The visible tube of a prosthetic thumb encloses its drive and carries the end joint. Datum: x runs along the thumb, z toward its pad, y across; the thumb's base pivot is at x 0, z −1.5.

- Inner body: four wings with faces at y ±6.95, tapped M1.6 at x 11 and 24, z −2.7.
- Inside: a 9 mm tube centred at z −5.7, a 10 mm motor at z 3.8 ending at x 35.8, and links between y ±5.15 and ±6.15.
- End joint: a 1.95 mm pin at x 41, z 5.5, in a tip with a 4.1 mm fork. The tip's crank needs the space ahead of x 37.6, below z 0.
- A stretched rubber boot ends at x 20.5 and must stay on without glue.
- Load: 200 N rearward at the end joint.
- Sweat; must come off for service. 2,000 a year.

The drive nearly fills the thumb, so the wall must be thin: 0.85 to 1.0 mm, around an oval 17 mm wide and 22 mm high. A closed, curved tube this thin, with a hinge tongue inside its mouth, would take long milling. I mould it in 420 stainless powder round side cores, then drill and ream the holes.

Flat lands at y ±7 fit over the wings with 0.05 mm a side. Four countersunk holes take the screws, the rear two in ears that reach back to x 8.6. The two stations are 13 mm apart and resist the tilt from the end joint.

The tongue is 3.8 mm wide, leaving 0.15 mm a side in the fork, and bears 200 / (3.8 × 1.95) = 27 MPa. A bead 0.7 mm high near x 14 catches the boot. The mouth steps back below z 0 for the crank. A fine groove runs along the pad side.

The part in CadQuery (millimetres):

```python
"""Thumb sleeve."""

import math
import cadquery as cq

PIN = 2
TONGUE_HALF = 1.9
TIP_PIVOT = (41, 5.5)
TIP_HORN = (-1.1, -4.4)
YOKE_IN = 6.3
SLEEVE_SCREWS, SLEEVE_SCREW_Z = (11, 24), -2.7  # the rear pair lies under the boot
SLEEVE_LAND = 7
SLEEVE_SEAT = 8.3
SLEEVE_FACE = 37.6
# x, y from and to, z from and to, z of the flanks, powers of the upper and lower curves
SLEEVE = (
    (15, -8.5, 8.5, -11.3, 10.9, 0, 3.8, 3.2),
    (26, -8.5, 8.5, -11.3, 10.9, 0, 3.8, 3.2),
    (34, -8.3, 8.3, -10.5, 10.5, 0, 3.8, 3.2),
    (38.5, -8.3, 8.3, -10.6, 10.1, 0, 3.8, 3.4),
)
CORE = (
    (7, -7.5, 7.5, -10.45, 9.9, 0, 4, 3.2),
    (26, -7.5, 7.5, -10.45, 9.9, 0, 4, 3.2),
    (34, -7.4, 7.4, -9.6, 9.6, 0, 4, 3.2),
    (40, -7.3, 7.3, -9.5, 9.1, 0, 4, 3.2),
)
EAR_END, BEAD, SLEEVE_BROW = SLEEVE_SCREWS[0] - 2.5, (14, 15.2, 0.7), 5


def row_at(rows, x, wall=0):
    """The section at x, on curves through the rows that never overshoot; wall lies under the surface."""
    rates = [[(v - u) / (b[0] - a[0]) for u, v in zip(a, b)] for a, b in zip(rows, rows[1:])]
    slopes = [rates[0], *([2 * p * q / (p + q) if p * q > 0 else 0 for p, q in zip(a, b)] for a, b in zip(rates, rates[1:])), rates[-1]]
    k = min(max(sum(r[0] <= x for r in rows) - 1, 0), len(rows) - 2)
    h = rows[k + 1][0] - rows[k][0]
    t = (x - rows[k][0]) / h
    row = [(1 + 2 * t) * (1 - t) ** 2 * a + t * (1 - t) ** 2 * h * p + t * t * (3 - 2 * t) * b + t * t * (t - 1) * h * q
           for a, b, p, q in zip(rows[k], rows[k + 1], slopes[k], slopes[k + 1])]
    for i in (1, 2, 3, 4):
        row[i] += wall * math.hypot(1, slopes[k][i] * (1 - t) + slopes[k + 1][i] * t) * (1 if i % 2 else -1)
    return row


def arc_points(row, side, count):
    """Evenly spaced points over the upper (1) or lower (-1) half of a section, from +y to -y; the flanks lean in by 1.5 degrees."""
    x, y0, y1, z0, z1, mid, above, below = row
    high, power = (z1 - mid, above) if side > 0 else (z0 - mid, below)
    fine = []
    for k in range(241):
        c, s = math.cos(k * math.pi / 240), abs(math.sin(k * math.pi / 240))
        u, v = (w / (abs(c) ** power + s ** power) ** (1 / power) for w in (c, s))
        fine.append((x, (y0 + y1) / 2 + u * ((y1 - y0) / 2 - 0.026 * abs(high) * v), mid + high * v))
    run = [0.0]
    for a, b in zip(fine, fine[1:]):
        run.append(run[-1] + math.dist(a, b))
    points = []
    for k in range(count + 1):
        s = run[-1] * k / count
        i = min(sum(r <= s for r in run), 240) - 1
        t = (s - run[i]) / (run[i + 1] - run[i])
        points.append(cq.Vector(*(a + (b - a) * t for a, b in zip(fine[i], fine[i + 1]))))
    return points


def body(rows, wall=0, start=None, end=None):
    """A smooth solid along x through the rows."""
    start, end = rows[0][0] if start is None else start, rows[-1][0] if end is None else end
    count, around = max(round((end - start) / 3), 7), 12
    wires = []
    for k in range(count + 1):
        row = row_at(rows, start + (end - start) * k / count, wall)
        halves = []
        for side in (1, -1):
            points = arc_points(row, side, around)
            ends = [cq.Vector(0, -0.026, s * side) * (points[1] - points[0]).Length for s in (1, -1)]
            halves.append(cq.Edge.makeSpline(points, tangents=ends, parameters=list(range(around + 1)), scale=False))
        wires.append(cq.Wire.assembleEdges(halves))
    return cq.Solid.makeLoft(wires)


def bore(at, along, d, depth, sink):
    """A countersunk hole with the drill's point, running along +y (1) or -y (-1)."""
    profile = [(0, 0), (sink / 2, 0), (d / 2, (sink - d) / 2), (d / 2, depth), (0, depth + 0.3 * d)]
    return (
        cq.Workplane(cq.Plane(at, (1, 0, 0), (0, 0, along)))
        .polyline(profile)
        .close()
        .revolve(360, (0, 0, 0), (0, 1, 0))
    )


# lands with a lead-in, for the body's wings
lands = (
    cq.Workplane("XY", origin=(0, 0, SLEEVE_SCREW_Z - 2.5))
    .polyline([(6, 9), (6, SLEEVE_LAND + 1), (EAR_END + 1, SLEEVE_LAND), (41, SLEEVE_LAND), (41, 9)])
    .close()
    .extrude(5)
    .mirror("XZ", union=True)
)
brow = cq.Workplane("XY", origin=(36.3, 0, SLEEVE_BROW)).box(4.7, 18, 12 - SLEEVE_BROW, centered=(False, True, False))
sleeve_core = cq.Workplane(obj=body(CORE)).cut(lands).cut(brow)

ears = (
    cq.Workplane("XZ", origin=(0, -(SLEEVE_LAND - 0.5), 0))
    .moveTo(BEAD[0] + 0.5, SLEEVE_SCREW_Z - 2.4)
    .lineTo(BEAD[0] + 0.5, SLEEVE_SCREW_Z + 2.4)
    .lineTo(SLEEVE_SCREWS[0], SLEEVE_SCREW_Z + 2.4)
    .threePointArc((SLEEVE_SCREWS[0] - 2.4, SLEEVE_SCREW_Z), (SLEEVE_SCREWS[0], SLEEVE_SCREW_Z - 2.4))
    .close()
    .extrude(SLEEVE_SEAT + 0.1 - (SLEEVE_LAND - 0.5))
    .mirror("XZ", union=True)
)

window = (
    cq.Workplane("XY", origin=(SLEEVE_FACE, 0, 0))
    .box(41 - SLEEVE_FACE, 12.8, 8.2, centered=(False, True, False))
    .edges("|X")
    .fillet(1)
)
mouth = (
    cq.Workplane("XZ")
    .polyline([(SLEEVE_FACE, -12), (41, -12), (41, 3.5), (38.6, 3.5), (SLEEVE_FACE, 0)])
    .close()
    .extrude(9, both=True)
)

# the tongue's upper edge runs from (36.3, 9.7) tangent to the round end
px, pz = TIP_PIVOT
lean = math.atan2(9.7 - pz, 36.3 - px) - math.acos(2.8 / math.hypot(9.7 - pz, 36.3 - px))
tongue = (
    cq.Workplane("XZ")
    .moveTo(36.3, pz - 2.8)
    .lineTo(px, pz - 2.8)
    .threePointArc((px + 2.8, pz), (px + 2.8 * math.cos(lean), pz + 2.8 * math.sin(lean)))
    .lineTo(36.3, 9.7)
    .close()
    .extrude(TONGUE_HALF, both=True)
)

link_pin_way = (
    cq.Workplane("XZ", origin=(0, -YOKE_IN, 0))
    .moveTo(px + TIP_HORN[0], pz + TIP_HORN[1])
    .circle(1.9)
    .extrude(10 - YOKE_IN)
    .mirror("XZ", union=True)
)

# A fine groove along the pad side.
sleeve_seam = (
    cq.Workplane("XZ", origin=(0, 2.4, 0))
    .spline([(x, row_at(SLEEVE, x)[4] - 0.2) for x in range(18, 40, 3)])
    .lineTo(39, 30)
    .lineTo(18, 30)
    .close()
    .extrude(0.2, both=True)
)

sleeve = (
    cq.Workplane(obj=body(SLEEVE))
    .union(cq.Workplane(obj=body(SLEEVE, -BEAD[2], start=BEAD[0], end=BEAD[1])))  # the boot's stretched cuff catches on this bead
    .union(ears)
    .cut(sleeve_core)
    .cut(window)
    .cut(mouth)  # the mouth steps back from the tip's crank
    .union(tongue)
    .cut(link_pin_way)  # way in for the coupling links' pin
    .cut(sleeve_seam)
)

sleeve = sleeve.cut(bore((px, TONGUE_HALF, pz), -1, PIN, 2 * TONGUE_HALF + 0.6, PIN + 0.4))
for x in SLEEVE_SCREWS:
    for s in (1, -1):
        sleeve = sleeve.cut(bore((x, s * (SLEEVE_SEAT + 0.2), SLEEVE_SCREW_Z), -s, 1.8, 2, 3.4))

result = sleeve
```
